On top of a servo motor, a bought power connector has to be mounted over an opening much longer than its own foot, and the joint must keep out dust and splashes. Taking the middle of the four M3 threads in the motor's flat top as datum, these stand 38 mm apart along the shaft and 45 mm across it, and the opening is 14 mm wide and runs across the shaft from -23 to +24 mm, with an earth terminal inside; the flat is 60 mm across the shaft, and a 1 mm rubber gasket lies on it. The connector is centred at +16 mm across, with a 17 × 16 mm lead opening and two M3 screws 30 mm apart along the shaft that reach 4 mm below its foot gasket; 3,000 are needed yearly.

The piece is a flat adapter between two hole patterns, so it is laser-cut from 6061 sheet, then drilled, tapped and chamfered. At this volume that needs no die.

A 46 × 55 mm outline surrounds the motor's opening with room for the gasket and the four screws, and stays within the 60 mm flat. The lead port is 16 mm square with 4 mm corners, centred at +16 mm under the connector. The rest of the plate closes the long opening. Undoing four screws uncovers the earth terminal again.

The connector's screws thread into the plate itself, so nothing has to be held from below. At 5 mm thick it takes their full 4 mm of thread, and they do not come through to the gasket. The same thickness keeps the plate flat between its own screws as they squeeze the rubber. The upper edge has a 0.8 mm chamfer.

CAD program (build123d, mm):

```python
"""Power plate."""

from build123d import *

CLEARANCE = {3: 3.4, 4: 4.5}
PLATE_T = 5
PLATE_EDGE = 0.8
POWER_PLATE = (46, 55)
POWER_SCREWS = (38, 45)
POWER_FOOT_Y = 16
POWER_CORNER = 3
PORT_W, PORT_R = 16, 4
FOOT_PITCH = 30


def corners(size):
    return [(i * size[0] / 2, j * size[1] / 2) for i in (-1, 1) for j in (-1, 1)]


def plate_outline(size, corner, port_y):
    with BuildSketch() as face:
        RectangleRounded(*size, corner)
        with Locations((0, port_y)):
            RectangleRounded(PORT_W, PORT_W, PORT_R, mode=Mode.SUBTRACT)
    return face.sketch


def foot_screws(y):
    return [(-FOOT_PITCH / 2, y), (FOOT_PITCH / 2, y)]


with BuildPart() as plate:
    extrude(plate_outline(POWER_PLATE, POWER_CORNER, POWER_FOOT_Y), PLATE_T)
    chamfer(plate.faces().sort_by(Axis.Z)[-1].outer_wire().edges(), PLATE_EDGE)
    with Locations(*corners(POWER_SCREWS)):
        Hole(CLEARANCE[3] / 2)
    with Locations(*foot_screws(POWER_FOOT_Y)):
        Hole(3 / 2)

result = plate.part
```
